- Joins two carbon tubes of different size, end in end, to make one wing spar.
- Inner-wing tube: bore 22 mm. Its open end is the datum, and it is free inside for 400 mm.
- Outer-wing tube: outside diameter 18 mm, to be concentric with the first. It may start at any depth.
- Both joints are glued, with a 0.1 mm glue line.
- Bending moment at the joint: 46 N m in a 2.5 g manoeuvre, if skins and foam carry nothing.
- Buried in foam, never serviced, up to 60 °C.
- 80 a year, two per aircraft.

The tubes set the two diameters: 21.8 mm outside and 18.2 mm inside, each with 0.1 mm for glue. That leaves a 1.8 mm wall. What remains to choose is the material and the overlap.

I make the overlap 80 mm. The bending moment becomes a couple with an arm of about 53 mm, so each half of the bush is pressed with 46 N m / 0.053 m = 870 N. On 40 × 18.2 mm that averages 1.2 MPa and peaks near 2.4 MPa, far below what PA12 stands. A longer bush would only add weight.

Sintering makes the thin sleeve without a tool, and its slightly rough surface holds glue. It is only true to about ±0.3 mm, though, and each fit has just 0.2 mm of play on the diameter, so every bush is tried dry on both tubes and sanded where it binds. Nylon also keeps the tubes' edges from bearing directly on each other. The edges have 0.5 mm chamfers, so that the bush enters without scraping off the glue.

CAD program (FreeCAD, mm):

```python
"""Spar bush. z = 0 is its inner end, 80 mm inside the inner-wing tube; z = 80 is flush with that tube's open end, the datum."""

import FreeCAD as App
import Part
from FreeCAD import Vector

BOND = 0.1  # glue line, of a toughened methacrylate that stays elastic
SPAR_BORE = 22
OUTER_SPAR_D = 18
BUSH_L = 80


def make_spar_bush():
    bush = Part.makeCylinder(SPAR_BORE / 2 - BOND, BUSH_L)
    bush = bush.cut(Part.makeCylinder(OUTER_SPAR_D / 2 + BOND, BUSH_L))
    return bush.makeChamfer(0.5, [e for e in bush.Edges if isinstance(e.Curve, Part.Circle)])


result = make_spar_bush()
Part.show(result)
```
